Please design the foot of a car's scissor jack, 200,000 a year, for a cheap product. It stands on hard, level ground and carries two arms that swing outward from 7.5 to 88.7 degrees above the level.

Take the ground and the jack's middle as datum. The arms' pivots lie 30 mm up and 17.5 mm either side of the middle. Each arm is 46.6 mm wide there and reaches up to 24 mm below its pivot. The pivot pins are 9 mm thick and step down to 8 mm where they pass through the wall on one side; the step seats on that wall's inner face.

Each arm presses on its pin with up to 5,550 N, down and inward at 45 degrees. The load stands up to 335 mm above the ground, so resistance to tipping sideways counts. Stay within 85 mm of width and 50 mm of height. Expect rain, grit and years in a damp boot.

The foot has to hug the arms at the pivots yet stand wide on the ground, so I make it a waisted trough. Between the pivot walls there is 47.4 mm, which leaves 0.4 mm beside each face of the arm. Toward the ends the walls flare until the base is 76 mm wide and 151 mm long.

It is S355 sheet of 2.28 mm: blanked, drawn up round a punch, pierced and painted black. At the 8 mm end of a pin the wall bears 2,775 / (8 x 2.28) = 152 MPa, well under the steel's 355.

The walls are 41.5 mm high at the pivots and fall to 8 mm at the ends. Where they turn outward, 34 mm from the middle, they are still 40 mm high, so their top edge has to stretch. The turn is 19 degrees: metal that fans over 161 degrees in the flat blank must fill 180 in the wall, which is at least 12% more. The cold-forming grade S355MC gives 19% before it breaks, which leaves little in hand. So the sheet must be that grade, the blank's edge must be smooth there, and the first pressings must be searched for cracks. The flare's 50 mm radii in plan help to spread the stretch. The holes are pierced after forming, which keeps them in line: 9.2 mm in one wall and 8.2 mm in the other.

The model, in CadQuery:

```python
"""Base."""

import cadquery as cq

PIVOT_X = 17.5                      # each pivot from the middle
PIVOT_Z = 30
T = 2.28                            # sheet of arms and base, 13 gauge
GAP = 0.4
LOWER_HALF = 21
BASE_L, BASE_H, BASE_END_H, BASE_END_BOW = 147, 41.5, 8, 2
BASE_HALF, BASE_END_HALF = LOWER_HALF + T + GAP + T, 37
BASE_FLARE_X, BASE_FLARE_R = (34, 66), 50
BASE_TOP_X, BASE_TOP_R, BASE_BEND_R = 37, 30, 4
RIVET_HOLE = 9.2
STEM_HOLE = 8.2


def base_form(inset):
    """The waisted trough of the base: its outside at inset 0, its inside at T."""
    reach = BASE_L / 2 + 10
    half = [(BASE_FLARE_X[0], BASE_HALF), (BASE_FLARE_X[1], BASE_END_HALF), (reach, BASE_END_HALF + 2)]
    points = (
        [(x, y, inset) for x, y in half]
        + [(x, -y, inset) for x, y in half[::-1]]
        + [(-x, -y, inset) for x, y in half]
        + [(-x, y, inset) for x, y in half[::-1]]
    )
    wall = cq.Wire.makePolygon(points, close=True)
    wall = wall.fillet2D(BASE_FLARE_R, [v for v in wall.Vertices() if abs(v.X) < reach - 1])
    if inset:
        wall = wall.offset2D(-inset, "intersection")[0]
    return (
        cq.Workplane("XY")
        .add(wall)
        .toPending()
        .extrude(BASE_H + 5)
        .edges("<Z and (not |Y)")
        .fillet(BASE_BEND_R + T - inset)
    )


end, wide = BASE_L / 2, BASE_END_HALF + 2

slope = (
    cq.Sketch()
    .polygon([
        (-end, BASE_END_H), (-BASE_TOP_X, BASE_H), (BASE_TOP_X, BASE_H), (end, BASE_END_H),
        (BASE_L, BASE_END_H), (BASE_L, 0), (-BASE_L, 0), (-BASE_L, BASE_END_H), (-end, BASE_END_H),
    ])
    .vertices(">Y")
    .fillet(BASE_TOP_R)
)
side = cq.Workplane("XZ").placeSketch(slope).extrude(BASE_L, both=True)

rim = (
    cq.Workplane("XY")
    .moveTo(end, -wide)
    .threePointArc((end + BASE_END_BOW, 0), (end, wide))
    .lineTo(-end, wide)
    .threePointArc((-end - BASE_END_BOW, 0), (-end, -wide))
    .close()
    .extrude(BASE_H)
)

part = base_form(0).cut(base_form(T)).intersect(side).intersect(rim)

for d, way in ((STEM_HOLE, 1), (RIVET_HOLE, -1)):
    holes = (
        cq.Workplane("XZ")
        .pushPoints([(-PIVOT_X, PIVOT_Z), (PIVOT_X, PIVOT_Z)])
        .circle(d / 2)
        .extrude(way * BASE_L)
    )
    part = part.cut(holes)

result = part
```
